The video transmitter in our camera drone turns 2 W into heat inside a closed plastic body, in air of up to 40 °C outside. It needs help to shed it.

Datum: middle of the transmitter's metal can, z = 0 at its top. The can measures 24 mm along the craft by 20 mm across. Two spacers of 4 mm diameter end level with it, at (−11, 13) and (11, −13), x along the craft; 2 mm screws with 3.8 mm heads pass through them into the body. The circuit board below is 28 × 32 mm. Another board hangs 7 mm above the can, and its underside must stay clear. What air there is drifts along the craft to slots in the tail.

The part must be light, since every gram shortens the flight. We build 60,000 craft a year.

Air moves along the craft, so straight fins in that direction suit it, and a constant section can be extruded in aluminium 6063, sawn to 27 mm and drilled.

The base is 32 mm wide and only 1 mm thick, to save mass. It covers the can and both spacers, so the transmitter's own two screws hold it, through 2.2 mm holes. A thin film of thermal paste fills the joint between can and base: the spacers may stand a little proud, and 0.1 mm of air over the can's 480 mm² would cost 2 × 0.0001 / (0.026 × 0.00048) = 16 K. Paste conducts about 1 W/mK, so 0.1 mm of it costs only 2 × 0.0001 / (1 × 0.00048) = 0.4 K. Seven fins, 1 mm thick and 4 mm high, stand at a pitch of 3 mm. They add 7 × 2 × 4 × 27 = 1,510 mm² to the base's 860 mm², nearly three times the surface of a plain plate.

The total height is 5 mm, which leaves 2 mm under the board above. The outer fins end 9.5 mm from the middle, 1.6 mm clear of the screw heads.

The can's temperature on the ground, with the rotors still, has to be tested. A sum warns that it will be too high. Still air takes away about 10 W/m²K, and the sink and the underside of the circuit board offer 1,510 + 860 + 900 = 3,270 mm². So 2 W warm them by 2 / (10 × 0.00327) = 61 K, to about 100 °C on a 40 °C day, even before the air inside warms up. Such electronics usually bear 85 °C, so at the full 2 W the sink misses by 15 K or more, and there is no room for much taller fins. Half the heat may still be too much, since the gaps between the fins are only 2 mm wide, and still air hardly moves in them. Without the 12 × 4 × 27 = 1,300 mm² in the gaps, 1,970 mm² are left, and even 1 W warms them by 1 / (10 × 0.00197) = 51 K, to 91 °C. The 45 K up to 85 °C then allow only 10 × 0.00197 × 45 = 0.9 W, and less once the air inside warms up. So the designer of the craft's software is asked to have it read the temperature of the transmitter's chip, which such modules usually report. While the rotors stand still, it must lower the power as 85 °C comes near, to less than 0.9 W of heat if need be, and switch the transmitter off before it gets there. On a hot day the pilot may then lose the picture before take-off. In flight the air inside only drifts, so the can has to be tested then too, at the full 2 W.

The part in FreeCAD (millimetres):

```python
"""Heat sink. It is fitted to the transmitter's can with a thin film of thermal paste, which isn't drawn."""

import FreeCAD as App
import Part
from FreeCAD import Vector

CLEAR = {2: 2.2, 1.7: 1.9, 1.6: 1.8, 1.4: 1.6}
VIDEO_SIZE = (28, 32)
VIDEO_HOLES = [(-11, 13), (11, -13)]

SINK_BASE = 1
SINK_H = 5
SINK_L = 27


def sink_profile():
    half = VIDEO_SIZE[1] / 2
    fins = [point for y in (9, 6, 3, 0, -3, -6, -9) for point in ((y + 0.5, SINK_BASE), (y + 0.5, SINK_H), (y - 0.5, SINK_H), (y - 0.5, SINK_BASE))]
    return [(-half, 0), (half, 0), (half, SINK_BASE), *fins, (-half, SINK_BASE)]


points = [Vector(-SINK_L / 2, y, z) for y, z in sink_profile()]
sink = Part.Face(Part.makePolygon(points + points[:1])).extrude(Vector(SINK_L, 0, 0))
holes = [Part.makeCylinder(CLEAR[2] / 2, SINK_BASE, Vector(x, y, 0)) for x, y in VIDEO_HOLES]

result = sink.cut(holes)
Part.show(result)
```
